To set the span of a dial gauge, the pivot of its link is shifted along a lever and then locked. This part carries the pivot behind the lever.

- The lever is 1 mm thick and 5.4 mm wide. Two slots lie in line along it, with centres 6.5 mm apart.
- The inner slot guides the link's pivot pin, whose 1 mm shank is fixed in this part.
- The outer slot passes an M2×4 screw, put in from the front over a 0.5 mm washer. It must clamp this part to the lever.
- Travel is 1.5 mm either way. At mid-travel the pin is 6.6 mm from the lever's pivot, around which stands a 4 mm collar.
- Behind the lever there is 5.1 mm to the next plate.
- The link pushes with at most 0.09 N. We build 30,000 gauges a year.

The part is a nut that cannot turn, because the pin in one slot and the screw in the other keep it in line. That lets an operator set the span with one screwdriver from the front.

I make it a round-ended bar of 2 mm brass with holes 6.5 mm apart. Two millimetres give five turns of M2 thread. The screw passes 0.5 mm of washer, 1 mm of lever and the full thread, and ends 0.5 mm beyond.

A width of 4.5 mm leaves 1.25 mm around the thread and stays inside the lever's outline. At the innermost setting the rounded end is 2.85 mm from the lever's pivot, so it clears the collar by 0.85 mm.

The outline is blanked. The 1.1 mm pin hole is narrower than the sheet is thick, which is hard on a punch, so both holes are drilled in a jig and one is tapped.

The model, in build123d:

```python
"""Slider. Moves behind the lever to set the span; one screw clamps it from the front.

The origin is the pin hole's centre on the rear face; x runs along the lever, away from its pivot, and z forward to the lever.
"""

from build123d import *

RIVET_PLAY = 0.1
SLIDER_L = 6.5
SLIDER_W = 4.5
SLIDER_T = 2
SPAN_SCREW = 2
PIVOT_SHANK = 1


def bar(a, b, width, mode=Mode.ADD):
    """A round-ended bar between two centres of a sketch."""
    SlotCenterPoint((Vector(a) + Vector(b)) / 2, Vector(b), width, mode=mode)


with BuildPart() as slider:
    with BuildSketch():
        bar((0, 0), (SLIDER_L, 0), SLIDER_W)
    extrude(amount=SLIDER_T)
    Hole((PIVOT_SHANK + RIVET_PLAY) / 2)
    with Locations((SLIDER_L, 0)):
        Hole(SPAN_SCREW / 2)

result = slider.part
```
